A gearmotor lifts a robot's arm by quarter-inch roller chain (ANSI 25), and this is the driving sprocket. One is made a year. Distances are from the motor's face.
- Twelve teeth; the chain's middle plane is 12.3 mm out.
- Shaft: a hexagon 6.97 mm across flats with rounded corners, 23.5 mm long, with a collar 10.2 mm across and 1 mm high at its root.
- The motor's face is bolted to a plate 4 mm thick, which has an 11.5 mm hole round the shaft.
- The motor stalls at about 6.2 N m and turns at up to 117 rpm, in both directions.
- Students fit it, and the chain line must come out right without measuring.
- It must not creep along the shaft.

The torque reverses all the time, so it should pass by form. The bore is broached to a hexagon of 7.05 mm, a slip fit on the bought shaft. An M3 set screw only keeps the sprocket in place.

Shoulders set the chain line. A neck, 10.2 mm across and 4 mm long, passes through the plate's hole and stands on the shaft's collar. A hub 6 mm long follows, and then the teeth, 2.66 mm wide: 1 + 4 + 6 + 1.33 = 12.3 mm. The hub starts 5 mm from the motor's face, so it clears the plate by 1 mm.

The hub is 17 mm across. That gives the set screw 5 mm of metal and still leaves about 0.5 mm under the chain's link plates.

At stall the chain pulls 6.2 / 0.0123 = 504 N on a few small teeth, so I use C45 steel. The blank is turned, the teeth are milled, and the piece is blackened.

The model, in FreeCAD:

```python
"""Motor sprocket. The hexagon drives it, and its neck stands on the shaft's collar; the set screw only keeps it there.

z = 0 is the side of the teeth toward the motor, 11 mm from the motor's face; +z points away from the motor.
"""

import math
import FreeCAD as App
import Part
from FreeCAD import Vector

LEAD_IN = 0.3
CHANNEL = 47.625
PLATE = 2.66
SHAFT_D = 8
RACE_D = 10.2
CHAIN_PITCH = 6.35
SMALL_TEETH = 12
SPROCKET_HUB_D, SPROCKET_HUB, SPROCKET_NECK, SPROCKET_SCREW = 17, 6, 4, 3.2
SPROCKET_FLATS = 7.05  # 8 mm REX; the shaft is bought, so the bore gives the clearance


def polar(r, angle):
    return Vector(r * math.cos(math.radians(angle)), r * math.sin(math.radians(angle)), 0)


def hexagon(across):
    """A flat faces +x."""
    corner = across / 2 / math.cos(math.radians(30))
    points = [polar(corner, 30 + 60 * k) for k in range(6)]
    return Part.Face(Part.makePolygon(points + points[:1]))


def hex_bore(flats):
    return hexagon(flats).translated(Vector(0, 0, -CHANNEL)).extrude(Vector(0, 0, 2 * CHANNEL))


def lead_in(mouth, d):
    """Chamfers a bore of this diameter, where it opens in the plane."""
    return Part.makeCone(d / 2 + LEAD_IN, 0, d / 2 + LEAD_IN, Vector(0, 0, mouth))


def set_screw_hole(d, z, radius):
    return Part.makeCylinder(d / 2, radius, Vector(radius, 0, z), Vector(-1, 0, 0))


def pitch_radius(teeth):
    return CHAIN_PITCH / 2 / math.sin(math.pi / teeth)


SEAT_R, SEAT_ANGLE = 1.7, 60


def sprocket_outline(teeth):
    """ANSI 25 teeth, a seat on +x."""
    r, tip = pitch_radius(teeth), CHAIN_PITCH * (0.5 + 1 / math.tan(math.pi / teeth)) / 2
    edge = Vector(r, 0, 0) + polar(SEAT_R, 180 - SEAT_ANGLE)
    land = polar(tip, 180 / teeth - math.degrees(0.45 / tip))

    # the flank leaves the seat along its tangent; this is the middle of its arc
    tangent = polar(1, 90 - SEAT_ANGLE)
    chord = land - edge
    along = chord / chord.Length
    flank = edge + (tangent + along) * (chord.Length / 2 / (1 + tangent.dot(along)))

    def at(p, way, step):
        turn = App.Rotation(Vector(0, 0, 1), 360 / teeth * step)
        return turn.multVec(Vector(p.x, way * p.y, 0))

    edges = []
    for k in range(teeth):
        edges += [
            Part.Arc(at(land, -1, k), at(flank, -1, k), at(edge, -1, k)).toShape(),
            Part.Arc(at(edge, -1, k), at(Vector(r - SEAT_R, 0, 0), 1, k), at(edge, 1, k)).toShape(),
            Part.Arc(at(edge, 1, k), at(flank, 1, k), at(land, 1, k)).toShape(),
            Part.LineSegment(at(land, 1, k), at(land, -1, k + 1)).toShape(),
        ]
    return Part.Face(Part.Wire(edges))


part = sprocket_outline(SMALL_TEETH).extrude(Vector(0, 0, PLATE))
hub = Part.makeCylinder(SPROCKET_HUB_D / 2, SPROCKET_HUB, Vector(0, 0, -SPROCKET_HUB))
neck = Part.makeCylinder(RACE_D / 2, SPROCKET_HUB + SPROCKET_NECK, Vector(0, 0, -SPROCKET_HUB - SPROCKET_NECK))
part = part.fuse(hub).fuse(neck).removeSplitter()
part = part.cut(hex_bore(SPROCKET_FLATS))
part = part.cut(lead_in(-SPROCKET_HUB - SPROCKET_NECK, SHAFT_D))
part = part.cut(set_screw_hole(3, -SPROCKET_SCREW, SPROCKET_HUB_D / 2))

result = part
Part.show(result)
```
